The rear link of a lifting arm is a steel tube. Two short links swing beside it, one on each side, and need a common axle fixed in the tube. All distances are from the arm's mid-plane.

- The tube is 80 mm wide across the arm and 60 mm deep, with 3 mm walls. The axle crosses the middle of its depth.
- Each short link turns on a ball bearing, 25 mm bore and 12 mm wide, that lies between 50 and 62 mm. Its inner ring is about 32 mm across and must be clamped.
- The short link's inner face is at 46 mm, with a 41 mm opening round the axle.
- Outside each bearing there is room for a cap and a screw.
- Load: 3.6 kN on each bearing, in changing directions.
- The two bearings must be in line.
- 60 a year.

One bar through the tube keeps both bearings in line, which two separate stubs would not. It is S355 bright bar, which welds well, with both ends turned.

The middle keeps the bar's 36 mm diameter out to 45 mm. It stands 5 mm proud of the tube on each side, enough for a weld all round, and stays 1 mm clear of the short link. From there a 30 mm collar passes through the link's 41 mm opening and gives the inner ring its shoulder at 50 mm.

The 25 mm journal ends at 61 mm, 1 mm inside the bearing's face. A cap drawn up by a screw in the M8 end thread therefore presses on the ring and not on the axle. Bending is light: 3.6 kN acting 11 mm from the root of the 30 mm collar gives 15 MPa there.

CAD program (FreeCAD, mm):

```python
"""Link axle."""

import math
import FreeCAD as App
import Part
from FreeCAD import Vector

M8 = 8
G18, G14, G38 = 9.73, 13.16, 16.66  # ISO 228 pipe threads, by their major diameter
PITCH = {5: 0.8, 6: 1, 8: 1.25, 10: 1.5, 12: 1.75, 16: 2, 20: 1.5, 24: 2, 25: 1.5, 30: 1.5, 35: 1.5, 60: 2, G18: 0.907, G14: 1.337, G38: 1.337}
CORE = {5: 4.2, 6: 5, 8: 6.8, 10: 8.5, 12: 10.2, 16: 14, 20: 18.5, 24: 22, G14: 11.8, G38: 15.25}  # tap drills
PIN_TAP = 16
PIN = 25
SEAT_W = 12
EDGE = 1
SPACER_D = 30
DRAW = 1
AXLE_D = 36
SHORT_Y = 46
SHORT_GAP = 100


def stepped(z, *rows):
    """A round piece along z, from z through rows of (diameter, end)."""
    pieces = []
    for d, end in rows:
        pieces.append(Part.makeCylinder(d / 2, end - z, Vector(0, 0, z)))
        z = end
    return pieces[0].multiFuse(pieces[1:]).removeSplitter()


def rims(shape, *places):
    """The round edges about z at each (diameter, height)."""
    return [e for e in shape.Edges if isinstance(e.Curve, Part.Circle) for d, z in places if abs(2 * e.Curve.Radius - d) < 1e-3 and (e.Curve.Center - Vector(0, 0, z)).Length < 1e-3]


def drilled(d, depth, start, way):
    """A blind hole from start along way, ending in the drill's point."""
    point = d / 2 * math.tan(math.radians(31))
    hole = Part.makeCylinder(d / 2, depth, start, way)
    return hole.fuse(Part.makeCone(d / 2, 0, point, start + way * depth, way))


def tapped(d, depth, start, way):
    """A blind thread from start along way, drilled three pitches deeper."""
    hole = drilled(CORE[d], depth + math.ceil(3 * PITCH[d]), start, way)
    return hole.fuse(Part.makeCylinder(d / 2, depth, start, way)).removeSplitter()


shoulder = SHORT_GAP / 2
end = shoulder + SEAT_W - DRAW
part = stepped(-end, (PIN, -shoulder), (SPACER_D, 1 - SHORT_Y), (AXLE_D, SHORT_Y - 1), (SPACER_D, shoulder), (PIN, end))
part = part.makeChamfer(EDGE, rims(part, (PIN, -end), (PIN, end)))
for s in (-1, 1):
    part = part.cut(tapped(M8, PIN_TAP, Vector(0, 0, s * end), Vector(0, 0, -s)))

result = part
Part.show(result)
```
